A small board camera watches a reader's eyes from behind a slotted mast. It needs a bracket that holds it at a fixed angle.

Datum: midway between two screws on the mast's flat back; Y away from the mast, Z up along it.

- Mast: two M3 screws come through it from the front at X ±16.5. The viewing slot begins 8.5 above them and must stay clear.
- Camera: board 38 × 38 × 1.6, four M2 holes on a 28 square. The centre of its back is at Y 28, Z -5. It faces up, tilted 30° toward the mast.
- A connector 10 × 4.5 × 6 stands on the board's back, 6 from its centre toward the mast, and its cable leaves there.
- The camera's screws are driven from its front with a straight driver, before the bracket goes on the mast.
- Load: a camera of 13 g and light pulls on its cable.
- Five a year, indoors.

The load is only a few grams, so access decides the shape. A seat 44 wide and 5 thick carries the board, with a window of 20 × 26 in it for the connector and cable. A flange, also 5 thick, lies on the mast and ends 5 mm above its screws, below the viewing slot.

With the seat tilted, the flange's top edge stands in the way of a driver for the two screws nearest the mast. Two 3 mm grooves in that edge let it pass straight. This works only with the bracket off the mast, which would otherwise stop the driver 29 mm above the seat. To change the camera, take the bracket off first.

The threads are brass inserts, since screws cut straight into plastic wear when the camera is changed. The camera's four go in from the seat's back, so its screws draw them into the seat.

I print it in PETG on the back of the seat. The flange then leans by 30°, which needs no support.

The model, in build123d:

```python
"""Eye bracket. Origin in the middle of the camera's seat, with Z square to the seat, so tilted 30 degrees from the brief's Z.

MAST_Y, MAST_HOLE_Z, EYE_Y and EYE_Z are places in the whole machine's frame. Its axes are parallel to the brief's, and the brief's datum lies in it at Y 158, Z -8."""

import math
from build123d import *

LEAD_IN = 0.5
INSERT_LENGTH = {2: 4, 3: 5, 4: 6, 5: 5}  # heat-set inserts; their knurl melts into the wall of a hole of d + 1
MAST_Y = 144
MAST_T = 14
MAST_HOLE_X = 16.5
MAST_HOLE_Z = -8
MAST_BACK = MAST_Y + MAST_T
EYE_Y, EYE_Z, EYE_TILT = 186, -13, 30
EYE_BOARD = 38
EYE_PITCH = 28
EYE_SEAT_W, EYE_SEAT_T, EYE_FLANGE_T, EYE_DRIVER_WAY = 44, 5, 5, 3
LOW = (Align.CENTER, Align.CENTER, Align.MIN)
HIGH = (Align.CENTER, Align.CENTER, Align.MAX)
EYE_HOLES = [(a * EYE_PITCH / 2, b * EYE_PITCH / 2) for a in (-1, 1) for b in (-1, 1)]


def frame(origin, z=(0, 0, 1), x=(1, 0, 0)):
    return Plane(origin, x_dir=x, z_dir=z).location


Y = Vector(0, 1, 0)
Z = Vector(0, 0, 1)
EYE = Pos(0, EYE_Y, EYE_Z) * Rot(EYE_TILT, 0, 0)


def mouth_hole(d, depth, lead=LEAD_IN, pointed=False):
    """A hole down from z = 0, with a lead-in. A pointed one prints overhead without support."""
    with BuildPart() as tool:
        Cylinder(d / 2, depth, align=HIGH)
        Cone(d / 2, d / 2 + lead, lead, align=HIGH)
        if pointed:
            with Locations((0, 0, -depth)):
                Cone(0.3, d / 2, 0.6 * d, align=HIGH)
    return tool.part


def insert_hole(size, depth=None, pointed=False):
    return mouth_hole(size + 1, depth or INSERT_LENGTH[size] + 1.5, 0.3, pointed)


to_seat = EYE.inverse()
slope = math.tan(math.radians(EYE_TILT))
top_front, top_back = ((to_seat * Pos(0, y, MAST_HOLE_Z + 5)).position for y in (MAST_BACK, MAST_BACK + EYE_FLANGE_T))
end = EYE_BOARD / 2 + 1
with BuildPart() as bracket:
    with BuildSketch(Plane.YZ):
        Polygon((top_front.Y - (top_front.Z + EYE_SEAT_T) * slope, -EYE_SEAT_T), (end, -EYE_SEAT_T), (end, 0), (top_back.Y - top_back.Z * slope, 0),
                (top_back.Y, top_back.Z), (top_front.Y, top_front.Z), align=None)
    extrude(amount=EYE_SEAT_W / 2, both=True)
    with BuildSketch():
        RectangleRounded(EYE_PITCH - 8, EYE_PITCH - 2, 2)
    extrude(amount=-EYE_SEAT_T, mode=Mode.SUBTRACT)
    # The camera's inserts go in from the seat's back; a straight driver passes the flange's edge in two grooves
    with Locations(*[frame((x, y, -EYE_SEAT_T), -Z) for x, y in EYE_HOLES]):
        add(insert_hole(2, EYE_SEAT_T), mode=Mode.SUBTRACT)
    with Locations(*[(x, y) for x, y in EYE_HOLES if y < 0]):
        Cylinder(EYE_DRIVER_WAY / 2, top_front.Z, align=LOW, mode=Mode.SUBTRACT)
    with Locations(*[to_seat * frame((s * MAST_HOLE_X, MAST_BACK, MAST_HOLE_Z), -Y) for s in (-1, 1)]):
        add(insert_hole(3, EYE_FLANGE_T), mode=Mode.SUBTRACT)

result = bracket.part
```
